When a child holds a walking toy's leg, the drive has to slip before the gears suffer. This part turns with the crankshaft and is pressed against the last gear, which runs loose on the same shaft. It must pass 20 mN m and let go below 50 mN m, many times over, in grease. From the gear's face, six dogs stand 0.5 mm high with flanks at 25 degrees to the face, on radii from 2.8 to 3.95 mm. The shaft is a hexagon of 2.6 mm across flats from 0.2 to 6.2 mm from that face. A coil spring, 4.6 mm inside and 6 mm outside, rests on a washer at 6.8 mm; it presses with 9 N when 5 mm long and 12 N at 4.5 mm. On its far side the gear bears on a collar of the shaft, from 3.1 to 3.8 mm across. Nothing else comes within 6 mm of the axis. The yearly need is 100,000.

The part has to turn with the shaft but slide along it, so its bore is a hexagon of 2.66 mm, 0.06 mm over the steel. Acetal slides on both steel and the gear, and moulding forms the hexagon and the dogs in one shot.

Six dogs match those on the gear, 0.5 mm high at 25 degrees. At 12 N and a friction of 0.15 the slopes alone hold 12 x 3.4 x tan 33.5 = 27 mN m. Friction on the hexagon adds to that. Its edges bear only 0.7 mm from the middle of each flat, so at 0.15 the plate lets go at 27 / (1 - 0.15 x 3.4 x tan 33.5 / 0.7) = 52 mN m, and at 0.1 at 34 mN m. The gear also rubs on the shaft's collar, 1.7 mm from the axis, under the spring's 12 N and the hexagon's drag of 0.15 x 52 / 0.7 = 11 N. That adds 0.15 x 23 x 1.7 = 6 mN m, so the gears bear 58 mN m before the drive slips, and 37 mN m at 0.1. The first is 8 mN m over the limit. Before the plate is made, the spring must be changed to one with 6.5 N at 5 mm and 9.5 N at 4.5 mm. The torque falls in step with the force, so with that I expect 29 to 46 mN m, to be tested.

The disc is 8.8 mm across and 1.3 mm thick, which puts its back 1.8 mm from the gear's face and leaves the spring its 5 mm. Behind it a 4.4 mm hub guides the spring from inside. The hub is 4.3 mm long and ends 0.7 mm before the washer: the dogs can ride over each other with 0.2 mm to spare, and then the hub stops the plate.

The model, in CadQuery:

```python
"""Clutch plate. The shaft lies along z; the gear's face is at z = 1.4, and the washer at z = -5.4."""

import math
import cadquery as cq

CLOSE = 0.06
CRANK_HEX = 2.6
CLUTCH_D, CLUTCH_TEETH, CLUTCH_X, CLUTCH_DEPTH, CLUTCH_T, CLUTCH_RAMP = 8.8, 6, 0.9, 0.5, 1.3, 25
CLUTCH_HUB = (4.4, 4.3)  # diameter, length: it guides the spring, and stops on the washer once the dogs are 0.2 clear


def clutch_teeth(root, turn):
    """Ramped dogs, which ride over each other under overload."""
    run = CLUTCH_DEPTH / math.tan(math.radians(CLUTCH_RAMP))
    inner, outer = 2.8, CLUTCH_D / 2 - 0.45

    def section(r):
        width = r * math.pi / CLUTCH_TEETH / 2 - 0.03
        foot, tip = width + run / 2, width - run / 2
        return [(-foot, root), (foot, root), (tip, root + CLUTCH_DEPTH), (-tip, root + CLUTCH_DEPTH)]

    dog = (
        cq.Workplane("YZ", origin=(inner, 0, 0))
        .polyline(section(inner)).close()
        .workplane(offset=outer - inner)
        .polyline(section(outer)).close()
        .loft(ruled=True)
    )
    return [dog.rotate((0, 0, 0), (0, 0, 1), (k + turn) * 360 / CLUTCH_TEETH) for k in range(CLUTCH_TEETH)]


back, (hub, reach) = CLUTCH_X - CLUTCH_T, CLUTCH_HUB
hub_end = hub / 2 - reach * math.tan(math.radians(0.6))

# plate and hub
part = (
    cq.Workplane("XZ")
    .polyline([
        (0, back - reach), (hub_end, back - reach), (hub / 2, back),
        (CLUTCH_D / 2, back), (CLUTCH_D / 2, CLUTCH_X), (0, CLUTCH_X),
    ])
    .close()
    .revolve(360, (0, 0), (0, 1))
)

for dog in clutch_teeth(CLUTCH_X, 0.5):
    part = part.union(dog)

# hexagonal hole for the crank, with a lead-in at its mouth
crank = (
    cq.Workplane("XY", origin=(0, 0, back - reach - 1))
    .polygon(6, 2 * (CRANK_HEX + CLOSE) / math.sqrt(3))
    .extrude(CLUTCH_T + reach + 2)
)
r, mouth = (CRANK_HEX - 0.1) / 2, 0.5
lead_in = (
    cq.Workplane("XZ")
    .polyline([(0, CLUTCH_X + 0.2), (r + mouth + 0.2, CLUTCH_X + 0.2), (r, CLUTCH_X - mouth), (0, CLUTCH_X - mouth)])
    .close()
    .revolve(360, (0, 0), (0, 1))
)

result = part.cut(crank).cut(lead_in)
```
